- Hangs under a drone's granule hopper, feeds a spreading disc and carries its drives.
- Datum: the disc's axis, z 0 at the top of the collar that takes the hopper's neck. x runs along the row of drives.
- The hopper's neck, 130 mm across, reaches down to z -25.5 and has four M5 screws at z -12, on the diagonals.
- Spindle: a 16 x 5 mm bearing with its lower face at z -31; above it a seal of 22 x 7 mm.
- A flat gate with a 22.3 mm bore turns about the axis just below z -29. Both gate and floor let granules out beside a belt case 62 mm wide.
- Disc motor at x 100.8: four M3 on a 25 mm circle, to be shifted 1 mm each way for belt tension.
- Gate servo at x -96, standard size, shaft down.
- A stirrer gearbox stands at z -16 on screws 20 mm to each side.
- At x ±128, y ±20, four 3.5 mm tapping screws hold the belt case from below, and four more hold two hoods over the drives from above. The hoods' screw seats lie at z 12.
- Granules press down with 60 N, twice that on landing.
- Dust and rinsing water; 20,000 a year.

So many seats in one piece call for a moulding. PA6-GF30 is stiff enough to keep bearing, motor and servo in line.

A collar takes the neck, and a tray of 292 x 62 mm runs out from it on both sides for the drives. The floor is 3 mm thick. Two ports with straight inner edges 32 mm from the axis drop the granules just outside the 62 mm belt case.

The central hub does three jobs: it holds the bearing, the seal above it, and on its outside, 22 mm across, the gate. The bearing seat is moulded small and bored to 15.94 mm, since a press fit of 0.06 mm is finer than a moulding holds.

The collar's M5 screws are undone for service, so its four pads take metal inserts. The holes for these are drilled 5.6 mm, 0.4 mm under the inserts' outside: at 6 mm, as wide as the inserts themselves, they would leave no plastic for the knurls to melt into. The other screws cut their own threads in posts or pass through slots, which give the motor its 1 mm. A 4 mm hole beside the motor lets water out.

The model, in build123d:

```python
"""Spreader housing."""

import math
from collections import namedtuple
from build123d import *

X = Vector(1, 0, 0)
Z = Vector(0, 0, 1)
SIDES = (-1, 1)  # left, right
CUT, KEEP = Mode.SUBTRACT, Mode.INTERSECT
DRAFT = 1  # degrees, on castings and mouldings
STOCK = 0.5  # left on the bearing seat's diameter for boring
PITCH = {2.5: 0.45, 3: 0.5, 4: 0.7, 5: 0.8, 6: 1, 16: 1.5, 17: 1}  # ISO 261
CLEAR = {2.5: 2.9, 3: 3.4, 4: 4.5, 5: 5.5, 6: 6.6}  # ISO 273 medium
Bore = namedtuple("Bore", "at along d depth kind")  # kind: drill, blind, ream, dowel (blind and reamed), tap (blind) or tap through


def tan(degrees):
    return math.tan(math.radians(degrees))


def polar(radius, degrees, z=0):
    return Vector(radius, 0, z).rotate(Axis.Z, degrees)


def point(frame, *at):
    return (frame * Pos(Vector(*at))).position


def way(frame, *direction):
    return (point(frame, *direction) - frame.position).normalized()


DRAIN_D = 4
NECK_D = 130
COLLAR_H, DECK_Z, COLLAR_SCREW_Z, COLLAR_PAD = 26, -29, -12, 6
INSERT = (5, 6, 5)  # heat-set, for the collar screws: thread, outside, length
INSERT_MELT = 0.4  # their holes are so much narrower, for the knurls to melt into
SPREADER_DECK, DECK_RIM, HOOD_Z = (292, 62, 14), -2, 12  # length, width, corner radius
PORT = (32, 60, 84)  # straight inner edge beside the belt case, outer radius, angle
MODULE_M, GATE_TEETH, PINION_TEETH = 2, 71, 25
SERVO_X, SERVO_Z = -MODULE_M * (GATE_TEETH + PINION_TEETH) / 2, -19
SERVO_EARS = [(x, y) for x in (-34.85, 14.65) for y in (-5, 5)]  # standard servo case
BELT_CENTRES = 100.8
SPREADER_MOTOR_SCREWS, BELT_TAKE_UP = [polar(12.5, 90 * k) for k in range(4)], 1  # the motor slides so far each way
CASE_SCREWS = [(x, y) for x in (-128, 128) for y in (-20, 20)]
MOTOR_DRAIN_X = 136  # rinsing water leaves the motor's bay through the belt case
SPREADER_BEARING, SPREADER_BEARING_Z, SEAT_PRESS = (8, 16, 5, 10.6), (-31, -57), 0.06  # 688
REDUCER_Z = 10 - COLLAR_H
REDUCER_EAR = 20


def on(at=(0, 0, 0), along=Z):
    return Plane(Vector(at), x_dir=X if abs(Vector(along).X) < 1e-9 else None, z_dir=Vector(along))


def level(z):
    return Plane.XY.offset(z)


def outline(points, radius=0):
    """A polygon; a point's third number is its own corner radius."""
    clockwise = sum(a[0] * b[1] - a[1] * b[0] for a, b in zip(points, [*points[1:], points[0]])) < 0
    with BuildSketch() as sketch:
        Polygon(*[p[:2] for p in (points[::-1] if clockwise else points)], align=None)
        for p in points:
            if r := p[2] if len(p) > 2 else radius:
                fillet(sketch.vertices().sort_by_distance((*p[:2], 0))[0], r)
    return sketch.sketch


def oblong(x, y, length, width, radius):
    with BuildSketch() as sketch:
        with Locations((x, y)):
            RectangleRounded(length, width, radius)
    return sketch.sketch


def prism(sketch, height, draft=0):
    if not draft:
        return Solid.extrude(sketch.face(), Z * height)
    solid = Solid.extrude_taper(sketch.face(), Z * abs(height), draft)
    return solid if height > 0 else solid.mirror(Plane.XY)


def pad(sketch, plane, height, draft=0, mode=Mode.ADD):
    """Extrudes a sketch from a plane; with draft it narrows away from that plane."""
    add(plane * prism(sketch, height, draft), mode=mode)


def boss(at, d, height, draft=0, along=Z, mode=Mode.ADD):
    """A round boss, or with CUT a hole; with draft it narrows away from its foot."""
    plane = on(at, Vector(along) * math.copysign(1, height))
    tip = d / 2 - abs(height) * tan(draft)
    add(Solid.make_cone(d / 2, tip, abs(height), plane) if draft else Solid.make_cylinder(d / 2, abs(height), plane), mode=mode)


def turned(profile, at=(0, 0, 0), mode=Mode.ADD):
    """Revolves (radius, z) points about an upright axis."""
    add(Pos(at) * Solid.revolve(Plane.XZ * outline(profile).face(), 360, Axis.Z), mode=mode)


def rib(a, b, z, thickness, height, draft=DRAFT):
    with BuildSketch() as sketch:
        SlotCenterPoint(((a[0] + b[0]) / 2, (a[1] + b[1]) / 2), b, thickness)
    return level(z) * prism(sketch.sketch, height, draft)


def drilled(bores):
    """Drilled, reamed and tapped holes. A blind thread has its pilot hole and drill point under it."""
    tools = []
    for at, along, d, depth, kind in bores:
        profile = [(0, -1), (d / 2, -1), (d / 2, depth), (0, depth)]
        if kind in ("blind", "dowel"):
            profile[3] = (0, depth + 0.3 * d)
        if kind == "tap":
            core, floor = (d - PITCH[d]) / 2, depth + 3 * PITCH[d]
            profile[3:] = [(core, depth), (core, floor), (0, floor + 0.6 * core)]
        tools.append(on(at, along) * Solid.revolve(Plane.XZ * outline(profile).face(), 360, Axis.Z))
    add(tools, mode=CUT)


COLLAR_SCREWS = [Rot(0, 0, 45 + 90 * k) * Pos(NECK_D / 2 + COLLAR_PAD, 0, COLLAR_SCREW_Z) * Rot(0, 90, 0) for k in range(4)]


def port(middle):
    inner, outer, angle = PORT
    with BuildSketch() as sketch:
        Circle(outer)
        Rectangle(2 * outer, 2 * inner, mode=CUT)
        Polygon((0, 0), *[tuple(polar(2 * outer, middle + side * angle / 2))[:2] for side in SIDES], align=None, mode=KEEP)
        fillet(sketch.vertices(), 3)
    return sketch.sketch


def spreader_deck(inset=0):
    length, width, radius = SPREADER_DECK
    return oblong(0, 0, length - 2 * inset, width - 2 * inset, radius - inset)


HOUSING_BORES = [Bore(at.position, way(at, -Z), INSERT[1] - INSERT_MELT, COLLAR_PAD + 2, "drill") for at in COLLAR_SCREWS]
SEAT_D = SPREADER_BEARING[1] - SEAT_PRESS  # bored after moulding; a pulley on the spindle, under the bearing, keeps it up against its shoulder


def housing_moulding():
    floor, r = -COLLAR_H, NECK_D / 2
    seat, bearing_z = (SEAT_D - STOCK) / 2, SPREADER_BEARING_Z[0]
    with BuildPart() as housing:
        pad(spreader_deck(), level(DECK_Z), DECK_RIM - DECK_Z, DRAFT / 2)
        pad(spreader_deck(2.6), level(0), floor, DRAFT / 2, CUT)
        boss((0, 0, DECK_Z), NECK_D + 7.5, -DECK_Z, DRAFT / 2)
        for k in range(4):
            pad(Rot(0, 0, 45 + 90 * k) * oblong(r + COLLAR_PAD - 2.35, 0, 5, 11, 1.5), level(DECK_Z), -DECK_Z - 4, DRAFT / 2)
        boss((0, 0, 0), NECK_D + 1.5, floor, DRAFT / 2, mode=CUT)
        turned([(0, bearing_z), (11, bearing_z), (11, DECK_Z), (14.3, DECK_Z), (14, floor + 10), (0, floor + 10)])  # hub, and the gate's spigot
        turned([(0, bearing_z), (seat, bearing_z), (seat, bearing_z + 5), (6.5, bearing_z + 5), (6.5, floor + 3), (11, floor + 3), (11, floor + 10), (0, floor + 10)], mode=CUT)
        for end in SIDES:
            boss((end * REDUCER_EAR, 0, floor), 7.5, REDUCER_Z - floor, DRAFT)
            boss((end * REDUCER_EAR, 0, REDUCER_Z), 2.8, -11, DRAFT / 2, mode=CUT)
        for middle in (90, 270):
            pad(port(middle), level(DECK_Z), floor - DECK_Z, mode=CUT)
        for x, y in SERVO_EARS:
            boss((SERVO_X + x, y, floor), 7, SERVO_Z - floor, DRAFT)
            boss((SERVO_X + x, y, SERVO_Z), 2.8, DECK_Z - SERVO_Z, DRAFT / 2, mode=CUT)
        pad(oblong(SERVO_X - 10.1, 0, 41.4, 21, 1), level(DECK_Z), floor - DECK_Z, mode=CUT)
        boss((BELT_CENTRES, 0, DECK_Z), 12, 3, mode=CUT)
        boss((MOTOR_DRAIN_X, 0, DECK_Z), DRAIN_D, floor - DECK_Z, mode=CUT)
        add([rib(*[(BELT_CENTRES + at.X + end * BELT_TAKE_UP, at.Y) for end in SIDES], DECK_Z, CLEAR[3], 3, 0) for at in SPREADER_MOTOR_SCREWS], mode=CUT)
        for at in CASE_SCREWS:
            boss((*at, floor), 6.8, HOOD_Z - floor, DRAFT / 2)
            boss((*at, DECK_Z), 2.8, 12, DRAFT / 2, mode=CUT)
            boss((*at, HOOD_Z), 2.8, -13, DRAFT / 2, mode=CUT)
    return housing.part


with BuildPart() as housing:
    add(housing_moulding())
    boss((0, 0, SPREADER_BEARING_Z[0]), SEAT_D, SPREADER_BEARING[2], mode=CUT)
    drilled(HOUSING_BORES)

result = housing.part
```
